- Stops an encoder's body from turning while its hollow shaft spins with a servo motor; 4,000 a year.
- Datum: tops of two posts on the motor's end bell, on the x axis 33 mm either side of the shaft, each with an M3 thread; distances run rearward. The posts are 6.6 mm across at the top and 7.2 mm at the foot.
- Encoder: 44 mm across, front face at -2.2. Flat pads, from +2.8 to +7.8, face outward on the y axis, 22.5 mm either side of the shaft, each with two M2 threads 8 mm apart at +5.
- End bell's plate at -5.1. The shaft and a 13 mm hub turn through the middle.
- The body must follow the shaft's small run-out and lengthwise growth with little force on the encoder's bearings.
- Twist about the shaft reads as position error, so it must be stiff there.
- For timing, the body turns up to 7 degrees each way before clamping.
- About 110 °C.

Soft in three directions but stiff about the shaft: that calls for thin leaves standing edge-on to the twist. A flat ring carries two pairs of them at right angles. The legs on the posts give along x, the tabs on the encoder give along y, and the ring itself gives lengthwise.

It is one piece of hard 301 strip, 0.3 mm thick, laser-cut and bent. Having no joints between leaves, it has no play. All leaves are 14 mm wide, for stiffness about the shaft. The legs are only 4 mm high, because longer ones would rock.

The ring lies in the 2.9 mm between end bell and encoder and touches neither. Its 30 mm hole clears the hub.

The feet have curved slots, 3.4 mm wide on the 33 mm radius, that allow the 7 degrees each way. Timing therefore needs only the two M3 screws slackened.

CAD program (CadQuery, mm):

```python
"""Encoder flexure. A ring with two pairs of upright leaves at right angles, stiff only about the shaft: the legs give along x, the tabs along y and the ring along z.
The tabs carry the encoder, and slots in the legs' feet let it be timed.
z = 0 is the ring's face toward the end bell, 4 mm ahead of the posts' tops, and z runs rearward. HOUSING_END, BELL_BACK, ARM_POST_TOP and FLEX_FACE
are stations from the motor's mounting face, negative toward the rear."""

import math
import cadquery as cq

FLANGE_T = 10.2
HOUSING_L = 113.1
PLATE_T = 3.2  # rim of the rear end bell
HOUSING_END = -FLANGE_T - HOUSING_L
BELL_BACK = HOUSING_END - PLATE_T
ARM_R = 33
ARM_POST_H = 5.1
ARM_POST_TOP = BELL_BACK - ARM_POST_H
ENCODER_PAD_AT = 22.5
FLEX_FACE, FLEX_T, FLEX_R, FLEX_BORE, FLEX_W = -127.6, 0.3, 1.2, 30, 14
FLEX_LEG_AT, FLEX_TIP, FLEX_SLOT_ANGLE = 28, 37, 7
FLEX_TAB_H, FLEX_SCREW_H, FLEX_SCREW_PITCH = 11.4, 9, 8
FLEX_LEG_H = FLEX_FACE - ARM_POST_TOP
CLEARANCE = {2: 2.4, 2.5: 2.9, 3: 3.4, 4: 4.5}


def flexure_screws(y, z):
    """Holes for the four screws through the flexure's tabs, which point at the axis."""
    return (
        cq.Workplane("XZ", origin=(0, 0, z))
        .rarray(FLEX_SCREW_PITCH, 1, 2, 1)
        .circle(CLEARANCE[2] / 2)
        .extrude(y + 1, both=True)
    )


def flexure_ring():
    """The flat between the flexure's four bends."""
    x, y, w = FLEX_LEG_AT - FLEX_R, ENCODER_PAD_AT - FLEX_R, FLEX_W / 2
    half = [(x, -w), (x, w), (x - 1.5, w), (w, y - 1.5), (w, y), (-w, y), (-w, y - 1.5), (1.5 - x, w)]
    return (
        cq.Workplane("XY")
        .polyline(half + [(-px, -py) for px, py in half])
        .close()
        .extrude(FLEX_T)
        .edges("|Z and (not (<X or >X or <Y or >Y))")
        .fillet(1)
    )


def timing_slot(z):
    a = math.radians(FLEX_SLOT_ANGLE)
    c, s = math.cos(a), math.sin(a)
    r1, r2 = ARM_R - CLEARANCE[3] / 2, ARM_R + CLEARANCE[3] / 2
    return (
        cq.Workplane("XY", origin=(0, 0, z))
        .moveTo(r1 * c, -r1 * s)
        .threePointArc((r1, 0), (r1 * c, r1 * s))
        .threePointArc((ARM_R * c - CLEARANCE[3] / 2 * s, ARM_R * s + CLEARANCE[3] / 2 * c), (r2 * c, r2 * s))
        .threePointArc((r2, 0), (r2 * c, -r2 * s))
        .threePointArc((ARM_R * c - CLEARANCE[3] / 2 * s, -ARM_R * s - CLEARANCE[3] / 2 * c), (r1 * c, -r1 * s))
        .close()
        .extrude(FLEX_T)
    )


t, inner, outer, leg, tab, high = FLEX_T, FLEX_R, FLEX_R + FLEX_T, FLEX_LEG_AT, ENCODER_PAD_AT, FLEX_LEG_H
leg_leaf = (
    cq.Workplane("XZ")
    .moveTo(leg - 2, 0)
    .lineTo(leg - inner, 0)
    .tangentArcPoint((leg + t, outer), relative=False)
    .lineTo(leg + t, high - inner)
    .tangentArcPoint((leg + outer, high), relative=False)
    .lineTo(FLEX_TIP, high)
    .lineTo(FLEX_TIP, high + t)
    .lineTo(leg + outer, high + t)
    .tangentArcPoint((leg, high - inner), relative=False)
    .lineTo(leg, outer)
    .tangentArcPoint((leg - inner, t), relative=False)
    .lineTo(leg - 2, t)
    .close()
    .extrude(FLEX_W / 2, both=True)
)
tab_leaf = (
    cq.Workplane("YZ")
    .moveTo(tab - 2, 0)
    .lineTo(tab - inner, 0)
    .tangentArcPoint((tab + t, outer), relative=False)
    .lineTo(tab + t, FLEX_TAB_H)
    .lineTo(tab, FLEX_TAB_H)
    .lineTo(tab, outer)
    .tangentArcPoint((tab - inner, t), relative=False)
    .lineTo(tab - 2, t)
    .close()
    .extrude(FLEX_W / 2, both=True)
)

flexure = flexure_ring().cut(cq.Workplane("XY").circle(FLEX_BORE / 2).extrude(t))
for leaf in (leg_leaf, tab_leaf):
    flexure = flexure.union(leaf).union(leaf.rotate((0, 0, 0), (0, 0, 1), 180))
slot = timing_slot(high)
flexure = flexure.cut(slot).cut(slot.rotate((0, 0, 0), (0, 0, 1), 180))
flexure = flexure.cut(flexure_screws(tab + t, FLEX_SCREW_H))

result = flexure
```
